Two of these blocks square a rotary table's body to the T-slot of a milling machine.
- Body: a groove 12 mm wide and 3 mm deep, with an M4 thread in its floor for each block.
- Machine: a T-slot 12 mm wide, in line with the groove. The block must enter it by 2 to 4 mm by hand.
- Nothing may stand out below the block, where the straps' T-nuts slide along the slot.
- Straps carry the cut. Should they slip, a sideways cut of 500 N falls on the two blocks. They sit 32 mm apart, and the cut acts 131 mm in front of the front one.
- The owner moves the blocks to a second groove when the body is laid on its back.
- Coolant and chips are about.
- 4,000 a year.

Both slots are 12 mm, so one width serves: 11.97 mm, which slides in by hand with little shake. The block is 6 mm high, half in the body's 3 mm groove and half in the machine's slot.

The owner can screw it on a quarter turn out. At 12 mm long it would then lie across a 12 mm slot with no play to slide in by hand, so the length is 11.97 mm too, and it fits either way. The upright corners are chamfered 1 mm, which eases it in from the slot's end and leaves 10 mm of flank. When the body is lowered onto the slot, though, the block's lower edges meet it first, and sharp ones would catch on it with only 0.03 mm of play: they are chamfered 0.5 mm. If the straps slip, the front block takes 500 × (131 + 32) / 32 = 2.5 kN on 10 mm of flank and the 2.5 mm of height that the lower chamfer leaves, about 102 MPa, which plain C45 carries. It is milled from bar and blackened against rust.

One countersunk M4 screw holds it. The head sinks into the block, so the straps' T-nuts pass below once their bolts are out, and the owner needs one hexagon key to move it.

CAD program (OpenSCAD, mm):

```openscad
// Locating key, drawn upside down: z = 0 lies on the floor of the body's groove,
// and the face at z = TENON_H looks down into the machine's slot.

$fn = 96;

PLAY = 0.03;
KEYWAY_W = 12;
KEY_W = KEYWAY_W - PLAY;  // both ways, so that it also fits a quarter turn out
TENON_H = 6;
CAP_HOLE_D = 4.5;  // M4 clearance
SINK_D = 9;
CHAMFER = 1;
EDGE = 0.5;  // chamfer of the lower edges, which meet the machine's slot first
eps = 0.01;

module chamfered_rect(x, y, c) {
    hull() {
        square([x - 2 * c, y], center = true);
        square([x, y - 2 * c], center = true);
    }
}

// Through hole with a 90 degree countersink, its mouth at z = h
module countersunk_hole(d, sink_d, h) {
    r = d / 2;
    sink_r = sink_d / 2;
    rotate_extrude()
        polygon([
            [0, -eps],
            [r, -eps],
            [r, h - (sink_r - r)],
            [sink_r + eps, h + eps],
            [0, h + eps]
        ]);
}

difference() {
    hull() {
        linear_extrude(height = TENON_H - EDGE)
            chamfered_rect(KEY_W, KEY_W, CHAMFER);
        linear_extrude(height = TENON_H)
            chamfered_rect(KEY_W - 2 * EDGE, KEY_W - 2 * EDGE, CHAMFER);
    }
    countersunk_hole(CAP_HOLE_D, SINK_D, TENON_H);
}
```
